This part closes the top of a small lifting head and carries its motor, which stands above it with the shaft down. One is needed. Measure from the shaft's axis, x forward, in mm.

- Column below: x -30 to -6, 28 wide, M4 threads in its end at (-26, ±10).
- Motor: NEMA 17, 42.3 square, 0.23 kg; pilot 22 x 2; M3 threads on a 31 square, 4.5 deep.
- Shaft coupling: 14 across. It ends 3 below the motor's face.
- An M3 hexagon post hangs below at (8, 16) as the slider's upper stop. It can be hit with 119 N.
- The motor must come off without disturbing the column.

The column stands behind the shaft, so the plate is a short shelf: 52 x 42 mm, 6 mm thick, milled from 6061 from both faces.

A 22.1 mm hole goes right through. Its top centres the motor's pilot, and the coupling rises into it from below, which saves height.

The motor covers most of the upper face, and that decides the screws. The stop post's screw lies under the motor, so it is countersunk flush. The motor's own screws come from below in 3.2 mm counterbores; M3 x 6 then reaches 3.2 mm into threads 4.5 mm deep. The column screws go in from above at x = -26, where their counterbores clear the motor by 1 mm. Once the coupling is loosened from the shaft, those two free plate and motor together and leave the column standing. The motor's rear screws are partly covered by the column until then.

A hit on the post pushes the shelf up, off the column's front edge, so it bends at the column screws, 34 mm behind the post. Their counterbores leave 26.8 mm of width at full thickness: 6 × 119 × 34 / (26.8 × 6²) = 25 MPa, or double that if one side takes it all. 6061-T6 yields at about 240 MPa.

The model, in build123d:

```python
"""Top plate. The NEMA 17 face lies on top: pilot 22, four holes on a 31 square."""

from build123d import *

UP = (0, 0, 1)
DOWN = (0, 0, -1)
BELOW = (Align.CENTER, Align.CENTER, Align.MAX)
SIDES = (-1, 1)
CLEARANCE = {2: 2.4, 3: 3.4, 4: 4.5, 5: 5.5}
COUNTERBORE = {2: 4.2, 3: 6, 4: 7.6}
COUNTERSINK = {3: 6.9, 4: 9.1}
LEAD_IN = 0.3
PORTS = [(s * 10, 4) for s in SIDES]
MOTOR_PILOT = 22
MOTOR_HOLES = [(i * 15.5, j * 15.5) for i in SIDES for j in SIDES]
PILOT_SEAT = MOTOR_PILOT + 0.1
SCREW_W = 30
PLATE_CORNER = 2
COLUMN_SCREWS = [(w - SCREW_W, v) for v, w in PORTS]
TOP_PLATE_X, TOP_PLATE_W, TOP_PLATE_T, TOP_PLATE_SUNK = (-31, 21), 42, 6, {3: 3.2, 4: 4.2}
STOP_POST = (8, 16)


def about(size):
    return -size / 2, size / 2


def at(point, way=UP):
    """A place at point whose z looks along way."""
    return Plane(origin=point, z_dir=way).location


def level(points, z):
    return [(x, y, z) for x, y in points]


def drill(points, way, d, depth):
    """Holes from points on a face that looks along way."""
    with Locations(*[at(p, way) for p in points]):
        Cylinder(d / 2, depth, align=BELOW, mode=Mode.SUBTRACT)


def countersink(points, way, d, hole):
    with Locations(*[at(p, way) for p in points]):
        Cone(hole / 2, d / 2, (d - hole) / 2, align=BELOW, mode=Mode.SUBTRACT)


def plate(x, y, corner):
    with BuildSketch() as outline:
        with Locations((sum(x) / 2, sum(y) / 2)):
            RectangleRounded(x[1] - x[0], y[1] - y[0], corner)
    return outline.sketch


with BuildPart() as top:
    extrude(plate(TOP_PLATE_X, about(TOP_PLATE_W), PLATE_CORNER), TOP_PLATE_T)
    drill([(0, 0, 0)], DOWN, PILOT_SEAT, TOP_PLATE_T)
    countersink([(0, 0, TOP_PLATE_T)], UP, PILOT_SEAT + 2 * LEAD_IN, PILOT_SEAT)
    drill(level([*MOTOR_HOLES, STOP_POST], 0), DOWN, CLEARANCE[3], TOP_PLATE_T)
    drill(level(MOTOR_HOLES, 0), DOWN, COUNTERBORE[3], TOP_PLATE_SUNK[3])
    countersink(level([STOP_POST], TOP_PLATE_T), UP, COUNTERSINK[3], CLEARANCE[3])
    drill(level(COLUMN_SCREWS, 0), DOWN, CLEARANCE[4], TOP_PLATE_T)
    drill(level(COLUMN_SCREWS, TOP_PLATE_T), UP, COUNTERBORE[4], TOP_PLATE_SUNK[4])

result = top.part
```
